This shaft carries a drone's rotor bell and centres the propeller on it. Datum: the bell's top face, z up.

The bell has a 12 mm bore from z = 0 to -12 and is to sit tight on the shaft. Below it are two bearings with 12 mm bores, at z = -12 to -18 and -32.7 to -38.7, then a 0.5 mm shim. A DIN 6799 size 9 clip, 1.1 mm thick, goes under the shim and holds everything up. The propeller's lower plate lies on the bell; it is 4 mm thick with an 18 mm centring bore.

Lift is 143 N upward at up to 4,500 rpm. Drive torque goes from bell to propeller through their own screws. Rain falls on the top, and the electronics below must stay dry. There is free space down to z = -48. Make 8,000 a year.

Rain and bearing fits lead to 420 stainless steel: turned, hardened, then ground.

The top is a head 17.98 mm across and 3 mm high. It centres the propeller within its 4 mm plate, and its underside rests on the bell, so lift doesn't depend on the press fit. Below it the diameter is 12.03 mm for the bell and 12.005 mm for the bearings, so the bearing seats go through the bell's bore with much less force. A grinding wheel can't leave a sharp corner under the head: its radius would hold the head off the bell. So a relief, 1 mm wide and 0.2 mm deep, is turned into the 12.03 mm diameter there, and the wheel runs out in it.

The clip's groove is 9 mm in diameter and leaves 0.1 mm of end float under the shim. The 2.6 mm of shaft beyond it carries the lift in shear: 143 N / (π x 9 x 2.6 mm) = 2 MPa.

With no drive torque to carry, the core can be hollow. A 9 mm hole runs 38 mm down from the top. It is blind, so rain can't run through, and its point stops about 1.5 mm above the groove.

The part in CadQuery (millimetres):

```python
"""Motor shaft, z up. The bell's top face, z = 0 in the brief, is at z = 56 here."""

import math
import cadquery as cq

LEAD_IN = 0.6
BASE_Z = 17
BEARING_W = 6
BEARING_FLOAT = 0.3
BEARING_SPAN = 14.7
BELL_TOP = 56
SHAFT_HEAD, SHAFT_PRESS, SHAFT_SEAT, SHAFT_END = (17.98, 3), 12.03, 12.005, 13  # f6 in the hub, s6 in the bell, k5 in the bearings
SHAFT_BORE, SHAFT_DRILLED, END_FLOAT = 9, 38, 0.1                   # blind, so that no rain runs into the pod
SHAFT_RELIEF = (1, 0.2)            # width and depth; the grinding wheel runs out here, so that the head lies flat on the bell
CLIP_GROOVE = 9
CLIP_T = 1.1
SHIM_T = 0.5
BEARING_LOW = BASE_Z + BEARING_FLOAT
BEARING_TOP = BEARING_LOW + 2 * BEARING_W + BEARING_SPAN


def tan(angle):
    return math.tan(math.radians(angle))


def blind_hole(d, top, depth):
    """A drilled hole with its point."""
    return turned([(0, top), (d / 2, top), (d / 2, top - depth), (0, top - depth - d / 2 / tan(59))])


def turned(points):
    """Revolves (radius, z) points about z."""
    return cq.Workplane("XZ").polyline(points).close().revolve(360, (0, 0, 0), (0, 1, 0))


SHIM_Z = BEARING_LOW - SHIM_T
SHAFT_GROOVE = (SHIM_Z - END_FLOAT - CLIP_T, SHIM_Z - END_FLOAT + 0.05)

r, head = SHAFT_SEAT / 2, BELL_TOP + SHAFT_HEAD[1]
shaft = turned([
    (0, SHAFT_END), (r - 0.6, SHAFT_END), (r, SHAFT_END + 0.6), (r, SHAFT_GROOVE[0]), (CLIP_GROOVE / 2, SHAFT_GROOVE[0]), (CLIP_GROOVE / 2, SHAFT_GROOVE[1]),
    (r, SHAFT_GROOVE[1]), (r, BEARING_TOP), (SHAFT_PRESS / 2, BEARING_TOP), (SHAFT_PRESS / 2, BELL_TOP - SHAFT_RELIEF[0]),
    (SHAFT_PRESS / 2 - SHAFT_RELIEF[1], BELL_TOP - SHAFT_RELIEF[0]), (SHAFT_PRESS / 2 - SHAFT_RELIEF[1], BELL_TOP), (SHAFT_HEAD[0] / 2, BELL_TOP), (SHAFT_HEAD[0] / 2, head - LEAD_IN),
    (SHAFT_HEAD[0] / 2 - LEAD_IN, head), (0, head),
])

result = shaft.cut(blind_hole(SHAFT_BORE, head, SHAFT_DRILLED))
```
